Please design the upper shell of a small steering servo; it covers the gears and carries the mounting tabs. Datum: case centre on the seam, x toward the lead, z up.

- Lower shell: 35.8 x 14.5 mm at the seam. Its spigot, 33.6 x 12.6 mm and 1.7 high, is cut back to a radius of 1.8 mm round the four screws and has crush ribs reaching 33.84 x 12.84.
- Bracket: top face at z 3, four 4.3 mm holes on 43.2 x 7.5.
- Output bearing, 10 x 2.5 mm: x 6, underside z 9.7, 197 N radial. It is pushed in from below. The shaft is 6 mm.
- Gear pins, 1.2 mm: x -2.2 up to z 11.8; x -9.25 up to z 10.9.
- Gears: 12.32 mm wheel at x 6 up to z 7.15; the other gears below z 9.05.
- Four 1.6 mm tapping screws from below at ±16.2, ±5.45, tips at z 6.9.
- The horn turns at z 13.4.

Outdoor use with splashes. 50,000 a year.

One piece has to hold a bearing, two pins and the tabs in line, so I mould it in PA6-GF30, which is stiff enough for thin walls. Side walls are 0.8 to 0.9 mm, since the 12.32 mm wheel leaves no room for more. The hollow is 33.8 x 12.8 mm at the seam, so the spigot's ribs are crushed by 0.02 mm and centre the shell.

The bearing seat is 9.94 mm for a press fit, and a web ties it to both side walls. Its shoulder is relieved so that it touches only the outer ring. The shaft hole is 6.4 mm.

Pin bosses end at z 9.25, 0.2 mm above the gears, so the shell never pinches them. Their holes are 0.2 mm deeper than the pins reach. Screw pilots are 1.3 mm, in corner bosses that are part of the walls. The tabs are 2.2 mm thick and blend into the end walls. The boss round the shaft tops out at z 13, 0.4 mm under the horn.

As drawn, the shell lets splashes in: an open ring 0.2 mm wide surrounds the shaft, and nothing seals the seam. Before it is made, the servo needs a greased ring of closed-cell rubber, 6 x 8 x 1 mm, squeezed between boss and horn, and a 0.5 mm bead of silicone-free MS polymer sealant round the spigot's foot. Vapour from silicone would foul the brushes of the servo's motor.

The part in CadQuery (millimetres):

```python
"""Top case. The seam lies at z = 16 here, so every z is 16 mm more than in the brief."""

from math import radians, tan
import cadquery as cq


def centre_distance(pinion, wheel):
    """Gears are given as (tooth count, module)."""
    return pinion[1] * (pinion[0] + wheel[0]) / 2


CASE_L, CASE_W, CORNER_R = 35.8, 14.5, 0.8
WALL, THIN_WALL, DRAFT = 1.0, 0.85, 0.5
UPPER_SEAM = 16.0
SCREW_X, SCREW_Y, SCREW_BOSS_R = 16.2, 5.45, 1.7
SCREW_L = 22
SCREW_HEAD_H = 0.9
SCREW_PILOT = 1.3
SCREW_SPOTS = [(sx * SCREW_X, sy * SCREW_Y) for sx in (-1, 1) for sy in (-1, 1)]
LEAD_IN, INSIDE_R = 0.2, 0.4
GEAR_ROOM = (CASE_L - 2 * WALL, CASE_W - 2 * THIN_WALL)
TAB_Z, TAB_T, TAB_SPAN = 19.0, 2.2, 49
MOUNT_X, MOUNT_Y, MOUNT_D, MOUNT_SLOT = 43.2, 7.5, 4.3, 2.5
SHOULDER_Z, LEDGE_Z, ROOF_Z = 24.9, 28.0, 28.5
KINK_X, KINK_Z, LEDGE_X = -10.4, 27.0, (-9.7, 9.0)
ROOF_X, ROOF_W = (-14.4, 13.3), 12.9
ROOF_FOOT_X, ROOF_FOOT_W = (-16.3, 15.0), 13.1
ROOF_T, EDGE_R, PRONG_R = 0.9, 0.2, 0.3
LABEL_X, LABEL_L, LABEL_RIM, LABEL_H = -7.4, 8.6, 0.4, 0.3
MARK_D, MARK_PIP, MARK_DEPTH = 1.8, 0.8, 0.25
BOSS_D, BOSS_H, SHAFT_HOLE = 12, 0.5, 6.4
SEAT_WEB = 5
PINION_1, WHEEL_2 = (9, 0.3), (38, 0.3)
PINION_3, OUTPUT_WHEEL = (12, 0.4), (29, 0.4)
OUTPUT_X = 6.0
SHARED_X = OUTPUT_X - centre_distance(PINION_3, OUTPUT_WHEEL)
SECOND_X = SHARED_X - centre_distance(PINION_1, WHEEL_2)
PIN_D = 1.2
SHARED_PIN_L = 12
SECOND_PIN_L = 7
SHARED_PIN_Z, SECOND_PIN_Z, PIN_BOSS_D = 15.8, 19.9, 3.0
STACK_PLAY = 0.2  # over gears and pins, so that the shells' tolerance never pinches them
THRUST = 0.1  # a pinion's stub stands so far proud of its wheel
GEAR_GAP = STACK_PLAY + 0.1  # between wheels that overlap: more than their end play
PIN_PRESS = 0.01
SEAT_PRESS = 0.06
WHEEL_1_Z, WHEEL_1_T, WHEEL_2_T, WHEEL_3_T, OUTPUT_WHEEL_T = 17.95, 0.7, 0.9, 1.5, 3.0
WHEEL_2_Z = WHEEL_1_Z + WHEEL_1_T + GEAR_GAP
OUTPUT_WHEEL_Z = WHEEL_2_Z + WHEEL_2_T + GEAR_GAP
WHEEL_3_Z = OUTPUT_WHEEL_Z + OUTPUT_WHEEL_T + GEAR_GAP
GEAR_TOP = WHEEL_3_Z + WHEEL_3_T + THRUST
UPPER_BEARING, UPPER_BEARING_Z = (6, 10, 2.5), 25.7  # MR106
RING_T = 0.55
RELIEF_DEPTH = 0.1


def facing_down(x, z):
    return cq.Workplane(cq.Plane((x, 0, z), (1, 0, 0), (0, 0, -1)))


def slope(height):
    """What the draft takes off a wall over this height."""
    return height * tan(radians(DRAFT))


def notched(length, width, radius, z, height):
    """A drafted block on z, whose corners go round the four case screws at the given radius."""
    reach = radius + INSIDE_R
    x, y = length / 2 - INSIDE_R, width / 2 - INSIDE_R
    near_x, near_y = SCREW_X - reach, SCREW_Y - reach
    outline = (
        cq.Workplane("XY", origin=(0, 0, z))
        .moveTo(x, -near_y)
        .lineTo(x, near_y)
        .lineTo(SCREW_X, near_y)
        .tangentArcPoint((near_x, SCREW_Y), relative=False)
        .lineTo(near_x, y)
        .lineTo(-near_x, y)
        .lineTo(-near_x, SCREW_Y)
        .tangentArcPoint((-SCREW_X, near_y), relative=False)
        .lineTo(-x, near_y)
        .lineTo(-x, -near_y)
        .lineTo(-SCREW_X, -near_y)
        .tangentArcPoint((-near_x, -SCREW_Y), relative=False)
        .lineTo(-near_x, -y)
        .lineTo(near_x, -y)
        .lineTo(near_x, -SCREW_Y)
        .tangentArcPoint((SCREW_X, -near_y), relative=False)
        .close()
        .val()
    )
    foot = outline.offset2D(INSIDE_R)[0]
    head = outline.offset2D(INSIDE_R - slope(height))[0].translate(cq.Vector(0, 0, height))
    return cq.Workplane(obj=cq.Solid.makeLoft([foot, head], True))


def socket(diameter, depth):
    """A hole that goes up from z = 0, with its lead-in."""
    r = diameter / 2
    return (
        cq.Workplane("XZ")
        .polyline([(0, 0), (r + LEAD_IN, 0), (r, LEAD_IN), (r, depth), (0, depth)])
        .close()
        .revolve(360, (0, 0), (0, 1))
    )


def post(diameter, height):
    """A drafted boss that hangs down to z = 0; diameter is that of its free end."""
    free, root = diameter / 2, diameter / 2 + slope(height)
    return cq.Workplane(obj=cq.Solid.makeCone(free, root, height))


def gable(drop):
    """What lies above the sloping shoulders of the top case, lowered by drop."""
    end, sky = CASE_L / 2, ROOF_Z + 2
    line = [(-end, SHOULDER_Z), (KINK_X, KINK_Z), (LEDGE_X[0] + drop / 2, LEDGE_Z), (LEDGE_X[1], LEDGE_Z), (end, SHOULDER_Z)]
    return (
        cq.Workplane("XZ")
        .polyline([(x, z - drop) for x, z in line] + [(end, sky), (-end, sky)])
        .close()
        .extrude(CASE_W, both=True)
    )


def roof(inset):
    """The raised roof with its sloping ends, or the room under it."""
    (foot_0, foot_1), (top_0, top_1) = ROOF_FOOT_X, ROOF_X
    block = (
        cq.Workplane("XY", origin=(0, 0, SHOULDER_Z - inset))
        .moveTo((foot_0 + foot_1) / 2, 0)
        .rect(foot_1 - foot_0 - 1.6 * inset, ROOF_FOOT_W - 2 * inset)
        .workplane(offset=ROOF_Z - SHOULDER_Z)
        .moveTo((top_0 + top_1) / 2, 0)
        .rect(top_1 - top_0 - 1.6 * inset, ROOF_W - 2 * inset)
        .loft()
    )
    if not inset:
        block = block.edges("not <Z").fillet(EDGE_R)
    return block


def gear_room():
    """The hollow of the top case"""
    plan = notched(*GEAR_ROOM, SCREW_BOSS_R, UPPER_SEAM, ROOF_Z - UPPER_SEAM)
    return plan.cut(gable(ROOF_T)).union(roof(ROOF_T).intersect(plan))


def tab_plan(inset):
    """The outline of the tabs with their open holes, drawn in by inset."""
    y = (MOUNT_Y + MOUNT_D) / 2
    return (
        cq.Sketch()
        .rect(TAB_SPAN - 2 * inset, CASE_W - 2 * inset)
        .vertices()
        .fillet(CORNER_R - inset)
        .reset()
        .rarray(MOUNT_X, MOUNT_Y, 2, 2)
        .circle(MOUNT_D / 2 + inset, mode="s")
        .reset()
        .rarray(TAB_SPAN, MOUNT_Y, 2, 2)
        .rect(TAB_SPAN - MOUNT_X, MOUNT_SLOT + 2 * inset, mode="s")
        .reset()
        .vertices(cq.selectors.BoxSelector((-TAB_SPAN, -y, -1), (TAB_SPAN, y, 1)))
        .fillet(PRONG_R - inset)
        .reset()
    )


def tabs():
    """The mounting tabs with their open holes, blended into the end walls."""
    plate = (
        cq.Workplane("XY", origin=(0, 0, TAB_Z))
        .placeSketch(tab_plan(0), tab_plan(slope(TAB_T)).moved(cq.Location(cq.Vector(0, 0, TAB_T))))
        .loft(ruled=True)
        .faces(">Z")
        .edges()
        .fillet(EDGE_R)
    )
    rounds = (
        cq.Workplane("XZ", origin=(0, 0, TAB_Z + TAB_T + PRONG_R))
        .rarray(CASE_L + 2 * PRONG_R - 2 * slope(TAB_T + 2 * PRONG_R), 1, 2, 1)
        .circle(PRONG_R)
        .extrude(CASE_W, both=True)
    )
    blend = (
        cq.Workplane("XZ", origin=(0, 0, TAB_Z + TAB_T))
        .rect(CASE_L + PRONG_R, PRONG_R)
        .extrude(CASE_W / 2 - CORNER_R, both=True)
        .cut(rounds)
    )
    return plate.union(blend)


def label_frame():
    """The raised rim round the label, drafted inside and out."""
    height = LABEL_H + EDGE_R
    lean = 2 * height * tan(radians(4 * DRAFT))
    inner_l, inner_w = LABEL_L - 2 * LABEL_RIM, ROOF_W - 2 * LABEL_RIM
    origin = (LABEL_X, 0, ROOF_Z - EDGE_R)
    outside = (
        cq.Workplane("XY", origin=origin)
        .rect(LABEL_L, ROOF_W)
        .workplane(offset=height)
        .rect(LABEL_L - lean, ROOF_W - lean)
        .loft()
    )
    inside = (
        cq.Workplane("XY", origin=origin)
        .rect(inner_l, inner_w)
        .workplane(offset=height)
        .rect(inner_l + lean, inner_w + lean)
        .loft()
    )
    return outside.cut(inside)


bore, seat, width = UPPER_BEARING
plan = cq.Sketch().rect(CASE_L, CASE_W).vertices().fillet(CORNER_R).reset()
top = (
    cq.Workplane("XY", origin=(0, 0, TAB_Z))
    .placeSketch(plan)
    .extrude(ROOF_Z - TAB_Z, taper=DRAFT)
    .union(facing_down(0, TAB_Z).placeSketch(plan).extrude(TAB_Z - UPPER_SEAM, taper=DRAFT))
    .cut(gable(0))
)
top = top.edges().filter(lambda edge: edge.BoundingBox().zmin > SHOULDER_Z - EDGE_R).fillet(EDGE_R)
top = top.faces("<Z").edges().chamfer(EDGE_R / 2)  # the seam's shadow line
top = top.union(roof(0)).union(tabs())

# Label frame with its round mark, and the boss round the shaft
mark = (
    cq.Workplane("XY", origin=(LABEL_X, 0, ROOF_Z))
    .circle(MARK_D / 2)
    .circle(MARK_PIP / 2)
    .extrude(-MARK_DEPTH)
)
shaft_boss = (
    cq.Workplane("XY", origin=(OUTPUT_X, 0, ROOF_Z))
    .circle(BOSS_D / 2)
    .extrude(BOSS_H)
    .faces(">Z")
    .edges()
    .fillet(1.5 * EDGE_R)
)
top = top.union(label_frame()).cut(mark).union(shaft_boss)
top = top.cut(gear_room())

# Bearing seat; its shoulder touches the outer ring only
top = top.union(post(seat + 2 * THIN_WALL, LEDGE_Z - UPPER_BEARING_Z).translate((OUTPUT_X, 0, UPPER_BEARING_Z)))
top = top.union(
    facing_down(OUTPUT_X, LEDGE_Z - ROOF_T / 2)
    .rect(SEAT_WEB, CASE_W - THIN_WALL)  # ties the seat to both walls
    .extrude(LEDGE_Z - ROOF_T / 2 - UPPER_BEARING_Z, taper=DRAFT)
)
top = top.cut(socket(seat - SEAT_PRESS, width).translate((OUTPUT_X, 0, UPPER_BEARING_Z)))
shoulder = cq.Workplane("XY", origin=(OUTPUT_X, 0, UPPER_BEARING_Z + width))
top = top.cut(shoulder.circle(seat / 2 - RING_T).extrude(RELIEF_DEPTH))
top = top.cut(shoulder.circle(SHAFT_HOLE / 2).extrude(2 * WALL))

# Bosses for the gear pins and the case screws
boss_z = GEAR_TOP + STACK_PLAY
top = top.union(
    cq.Workplane("XY", origin=(SECOND_X, 0, UPPER_BEARING_Z)).box(
        OUTPUT_X - seat / 2 - THIN_WALL / 2 - SECOND_X,
        THIN_WALL,
        LEDGE_Z - UPPER_BEARING_Z,
        centered=(False, True, False),
    )
)
for x, pin_top in ((SHARED_X, SHARED_PIN_Z + SHARED_PIN_L), (SECOND_X, SECOND_PIN_Z + SECOND_PIN_L)):
    top = top.union(post(PIN_BOSS_D, LEDGE_Z - boss_z).translate((x, 0, boss_z)))
    top = top.cut(socket(PIN_D - PIN_PRESS, pin_top + STACK_PLAY - boss_z).translate((x, 0, boss_z)))
for x, y in SCREW_SPOTS:
    top = top.cut(socket(SCREW_PILOT, SCREW_HEAD_H + SCREW_L + WALL - UPPER_SEAM).translate((x, y, UPPER_SEAM)))

result = top
```
